Hinge pin for a robot hand. Each hand takes five, four in the fingers and one at the thumb's base, or 2,500 a year. Measure along the pin from the hinge's middle.

- Finger: two aluminium cheeks with 3 mm bores hold it. Recesses 5.6 mm across have their floors at ±5.2 mm. One recess has a flat, 2.45 mm from the axis.
- Two bronze bushes with 3 mm bores turn on it, between 2.4 and 3.8 mm on each side. A spring with a 4.3 mm inside diameter surrounds its middle.
- Thumb: the centre part is 6.6 mm wide, and the bushes lie from 3.75 to 5.15 mm.
- An M1.6 × 0.35 screw, 3.6 mm long, closes the far end. The first 0.8 mm under its head is a plain land of full diameter.
- The pin must not turn in the finger's cheeks, and must come out for service.
- Radial load: up to 140 N from the drives.

With 140 N shared by two bushes, the pin bends most at the thumb. Each bush bears 4.45 mm from the hinge's middle and each half of the centre part 1.65 mm from it, so the bending moment is about 70 N × 2.8 mm = 196 N mm. Where the pin is drilled for its screw that is some 80 MPa. Free-cutting 303 stainless yields at about 200 MPa, so it is ample without hardening, and is quick to turn.

The shank is 2.97 mm, which slides into the cheeks and runs in the bushes with 0.03 mm of play. It is 10.4 mm long, exactly from one recess floor to the other, so tightening the screw does not squeeze the fork.

The head is 5.4 mm across and 0.7 mm high. A flat 2.4 mm from the axis meets the flat in the recess and stops the pin from turning, so the wear stays in the bronze. A six-lobe recess takes a driver.

The far end is tapped 4.2 mm deep. A 1.65 mm counterbore, 1 mm deep, takes the screw's plain land, and a chamfer leads the pin through the bores.

The model, in CadQuery:

```python
"""Middle pivot."""

import math
import cadquery as cq

PLAY = 0.03  # running fits, taken off the shaft
LEAD = 0.3
PITCH = 0.35  # of the screw's thread
PIVOT_D = 3
HEAD_D = 5.4
HEAD_H = 0.7
HEAD_FLAT = 0.3
SCREW_D, SCREW_L, SCREW_LAND = 1.6, 3.6, 0.8
LAND_SEAT_D, LAND_SEAT_L = 1.65, SCREW_LAND + 0.2  # in a pivot's end, for the plain land of its screw
STAR_D, STAR_ROOT_D, STAR_DEPTH = 1.45, 1.05, 0.45  # six-lobe recess T5
MIDDLE_HEAD_X = 5.2


def turned(profile):
    """A solid of revolution from corners (diameter, length)."""
    return cq.Workplane("XZ").polyline([(d / 2, z) for d, z in profile]).close().revolve(360, (0, 0), (0, 1))


def star():
    """Corners of the six-lobe recess."""
    radii = [STAR_D / 2, STAR_D / 2 - 0.07, STAR_ROOT_D / 2, STAR_D / 2 - 0.07]
    return [(radii[k % 4] * math.cos(k * math.pi / 12), radii[k % 4] * math.sin(k * math.pi / 12)) for k in range(24)]


PIVOT_THREAD_L = SCREW_L + 0.6

length = 2 * MIDDLE_HEAD_X
shank = PIVOT_D - PLAY

# A pivot along +z from the underside of its head, tapped for its screw.
pivot = turned([
    (0, -HEAD_H), (HEAD_D - 0.3, -HEAD_H), (HEAD_D, 0.15 - HEAD_H), (HEAD_D, 0),
    (shank, 0), (shank, length - LEAD), (shank - 2 * LEAD, length), (0, length),
])
pivot = pivot.cut(cq.Workplane("XY", origin=(0, 0, -HEAD_H)).polyline(star()).close().extrude(STAR_DEPTH))

# a blind hole that ends in the drill's point
tap_drill = SCREW_D - PITCH
drill_end = length - PIVOT_THREAD_L - 2 * PITCH
drill_point = tap_drill / 2 / math.tan(math.radians(70))
pivot = pivot.cut(turned([(0, length), (tap_drill, length), (tap_drill, drill_end), (0, drill_end - drill_point)]))

# the thread at its major diameter, and the seat of the screw's land
pivot = (
    pivot.faces(">Z").workplane(origin=(0, 0, length))
    .hole(SCREW_D, PIVOT_THREAD_L)
    .faces(">Z").workplane(origin=(0, 0, length))
    .hole(LAND_SEAT_D, LAND_SEAT_L)
)

head_flat = (
    cq.Workplane("XY")
    .box(6, 1, HEAD_H, centered=(True, False, False))
    .translate((0, HEAD_FLAT - HEAD_D / 2 - 1, -HEAD_H))
)
result = pivot.cut(head_flat)
```
